Under a quadcopter's frame, one part ties both landing legs together and carries the payload's hangers. From the aircraft's centre, x across and y along, it meets eight M3 spacers 6 mm long at (±52.0, ±78.1) and (±78.1, ±52.0). Each leg's top block, 44 × 26 mm, is centred at x = ±101, with M4 screws at x = ±91 and ±111, y = ±7.5; 3 mm dowels at (±98.5, ±8) pass through. Above the plate at each leg, a spacer block 16 × 26 mm and 6 mm high, centred at x = ±94, fills the gap to the frame; the M4 screws at x = ±91 come down through frame and block and clamp the leg to them. Four hangers take M3 screws at x = ±90, y = ±35.5 and ±54.5. Heads of M3 button screws at (±70, ±17) and (±17, ±70) in the frame above must come out past it, and a 76 mm square opening in the middle must stay free. A hard landing puts 150 N up on each leg at x = ±222, up to 163 mm fore or aft; the payload pulls down with 59 N. 100 are needed yearly.

All the interfaces lie in one plane, so a flat plate does the job. I mill it from 2 mm 7075-T6 sheet, whose yield strength is nearly twice that of 6061-T6. That matters in a thin plate with leg screws only 20 mm apart. It is anodised black.

The outline is 248 × 176 mm. It is widest at the legs and cut back at the corners, where nothing is attached. A 116 × 108 mm window with 16 mm corner radii clears the central opening and takes out metal between the two leg seats. What remains is a closed ring, so each leg's load can pass around both sides. A landing pushes up 120 mm outboard of the spacer block's outer edge, so it tips the leg with 150 N × 120 mm = 18 N m. Most of that passes into the frame beside the leg: the block's outer edge presses, and the two M4 screws 11 mm further in pull, with 1.6 kN between them if they take it all.

Holes are 3.4 mm for M3 and 4.5 mm for M4. The dowels slip into 3.1 mm holes. Eight 7 mm holes let the 5.7 mm button heads through, so the units above can be changed with the legs in place.

The model, in OpenSCAD:

```openscad
// Leg plate.

$fn = 96;

CLEAR_3 = 3.4;
CLEAR_4 = 4.5;
DOWEL_SLIP = 3.1;
PLATE = 2;
FRAME_SIDE = [102, 48];
ARM_ANGLES = [45, 135, 225, 315];
ARM_BLOCKS = [92, 137];
BLOCK_HOLES = 37;
LEG_PLATE_EDGE = [[124, 20], [100, 64], [60, 88], [26, 88], [12, 80]];
LEG_T = 26;
ROOT_X = 101;
ROOT_SCREWS = [10, 7.5];
LEG_POST_SIZE = [16, LEG_T];
LEG_DOWEL_AT = [4.5, 8];
LEG_POST_X = FRAME_SIDE[0] - LEG_POST_SIZE[0] / 2;
RAIL_Y = 45;
RAIL_CLAMP_HOLES = 19;
HANGER_X = 90;
ESC_R = 70;
ESC_SCREWS = 34;
KEY_HOLE = 7;

eps = 0.01;

function turned(point, angle) = [
    point[0] * cos(angle) - point[1] * sin(angle),
    point[0] * sin(angle) + point[1] * cos(angle)
];

function corners(x, y) = [[x, y], [-x, y], [-x, -y], [x, -y]];

function reversed(points) = [for (i = [len(points) - 1 : -1 : 0]) points[i]];

// A closed outline from its right half, listed upward.
function both_sides(points) =
    concat(points, [for (p = reversed(points)) [-p[0], p[1]]]);

// A closed outline from its first quarter, listed anticlockwise.
function four_quarters(points) =
    both_sides(concat([for (p = reversed(points)) [p[0], -p[1]]], points));

function block_holes(radius) =
    [for (angle = ARM_ANGLES, side = [1, -1]) turned([radius, side * BLOCK_HOLES / 2], angle)];

function rail_holes(x) =
    [for (c = corners(x, RAIL_Y), side = [1, -1]) [c[0], c[1] + side * RAIL_CLAMP_HOLES / 2]];

function root_holes(outward) =
    [for (side = [1, -1], y = [1, -1]) [side * (ROOT_X + outward * ROOT_SCREWS[0]), y * ROOT_SCREWS[1]]];

INNER_BOLTS = block_holes(ARM_BLOCKS[0]);
LEG_DOWELS = corners(LEG_POST_X + LEG_DOWEL_AT[0], LEG_DOWEL_AT[1]);
ESC_HOLES = [for (k = [0 : 3], side = [1, -1]) turned([ESC_R, side * ESC_SCREWS / 2], 90 * k)];

// Rounds the outer corners, then the inner ones.
module rounded(points, radius) {
    offset(r = -radius) offset(delta = radius)
        offset(r = radius) offset(delta = -radius)
            polygon(points);
}

module window(width, height, radius) {
    offset(r = radius)
        square([width - 2 * radius, height - 2 * radius], center = true);
}

module drilled(d, places) {
    for (at = places)
        translate([at[0], at[1], -eps])
            cylinder(d = d, h = PLATE + 2 * eps);
}

difference() {
    linear_extrude(PLATE)
        difference() {
            rounded(four_quarters(LEG_PLATE_EDGE), 6);
            window(116, 108, 16);
        }
    drilled(CLEAR_3, concat(INNER_BOLTS, rail_holes(HANGER_X)));
    drilled(CLEAR_4, concat(root_holes(-1), root_holes(1)));
    drilled(DOWEL_SLIP, LEG_DOWELS);
    drilled(KEY_HOLE, ESC_HOLES);
}
```
